An O-ring seals each end of a rotating shaft in an air drive, and something has to hold it in against the pressure. That is this part; we use 3,000 a year.

The O-ring is 9 × 1.5 mm and runs on a 9 mm shaft land in a gland of 11.5 mm diameter. The gland is 2.7 mm long and opens into the floor of a bearing seat, 18.99 mm in diameter and 7 mm deep. A ball bearing 6 mm wide is pressed in behind this part and should end flush with the seat's mouth. The bearing's inner ring, up to 11.5 mm diameter, turns; only the outer ring may be touched. The gland's last 0.7 mm flares outward at 30°.

Air reaches 1.0 MPa in service and 1.5 MPa at proof. The shaft swings 180° and back all day, greased. The part must not rub on it.

The ring closes the gland after the O-ring has gone in, and the bearing then traps it. No fastener is needed.

At 1.5 MPa the O-ring pushes with π/4 × (11.5² − 9²) × 1.5 ≈ 60 N, so strength is no issue; the gaps are. The bore is 9.1 mm, 0.05 mm clear of the shaft all round, too narrow for the rubber to creep into. A nose of 11.46 mm, 0.7 mm long, reaches through the flare and leaves 2 mm for the 1.5 mm cord.

The nose can't be relied on to centre the ring. It only just reaches the end of the flare, where it has 0.02 mm of play all round; with its edge broken by 0.05 mm that grows to 0.02 + 0.05 × tan 30° ≈ 0.049 mm. Then the rim, 18.9 mm across, centres the ring, with 0.045 mm all round in the seat, and the bore may come within 0.005 mm of a centred shaft. The shaft's play in its bearing can take that up, so the part as drawn can rub. The rim must grow to 18.95 mm, +0/−0.02: it then has 0.02 to 0.03 mm all round, and the bore keeps at least 0.02 mm. The rim's 1 mm of thickness sets the bearing flush. Its back is relieved by 0.2 mm inside 16.5 mm, so it never touches the turning inner ring.

I turn it from 303 stainless bar, which cuts cleanly and doesn't rust in damp air. Rim, nose and bore are cut in one chucking, since the small gap depends on their being concentric.

CAD program (build123d, mm):

```python
"""Back-up ring. Its nose closes the O-ring's gland, and its rim lies between the floor of the seat and the bearing."""

from build123d import *

SLIP = 0.04
GLAND_D = 11.5
BACKUP_D, BACKUP_BORE, BACKUP_T, BACKUP_NOSE = 18.9, 9.1, 1, 0.7
BACKUP_RELIEF_D, BACKUP_RELIEF = 16.5, 0.2  # it bears on the outer ring only
ROUND = "round"
BACKUP_SECTION = {
    "nose edge": ((GLAND_D - SLIP) / 2, -BACKUP_NOSE),
    "nose root": ((GLAND_D - SLIP) / 2, 0),
    "rim front": (BACKUP_D / 2, 0, 0.2),
    "rim rear": (BACKUP_D / 2, BACKUP_T),
    "relief mouth": (BACKUP_RELIEF_D / 2, BACKUP_T),
    "relief corner": (BACKUP_RELIEF_D / 2 - BACKUP_RELIEF, BACKUP_T - BACKUP_RELIEF),
    "bore rear": (BACKUP_BORE / 2, BACKUP_T - BACKUP_RELIEF),
    "bore front": (BACKUP_BORE / 2, -BACKUP_NOSE),
}


def chamfered(section):
    """Each corner's name with its point, or with the two ends of its chamfer or round."""
    spots = list(section.values())
    points = {}
    for k, (name, (r, z, *size)) in enumerate(section.items()):
        points[name] = [(r, z)]
        if size:
            ways = [Vector(n[0] - r, n[1] - z).normalized() * size[0] for n in (spots[k - 1], spots[(k + 1) % len(spots)])]
            points[name] = [(r + way.X, z + way.Y) for way in ways]
    return points


def outline(section):
    ends = chamfered(section)
    return [point for name, corner in section.items() for point in ([corner[:3]] if ROUND in corner else ends[name])]


class Revolved(BasePartObject):
    """A half section of (radius, z) points, turned about z. A third number rounds that corner."""

    def __init__(self, points, mode=Mode.ADD):
        face = Face(Wire.make_polygon([(r, 0, z) for r, z, *_ in points]))
        for r, z, radius in (point for point in points if len(point) == 3):
            face = face.fillet_2d(radius, [face.vertices().sort_by_distance((r, 0, z))[0]])
        super().__init__(Solid.revolve(face, 360, Axis.Z), mode=mode)


with BuildPart() as ring:
    Revolved(outline(BACKUP_SECTION))

result = ring.part
```
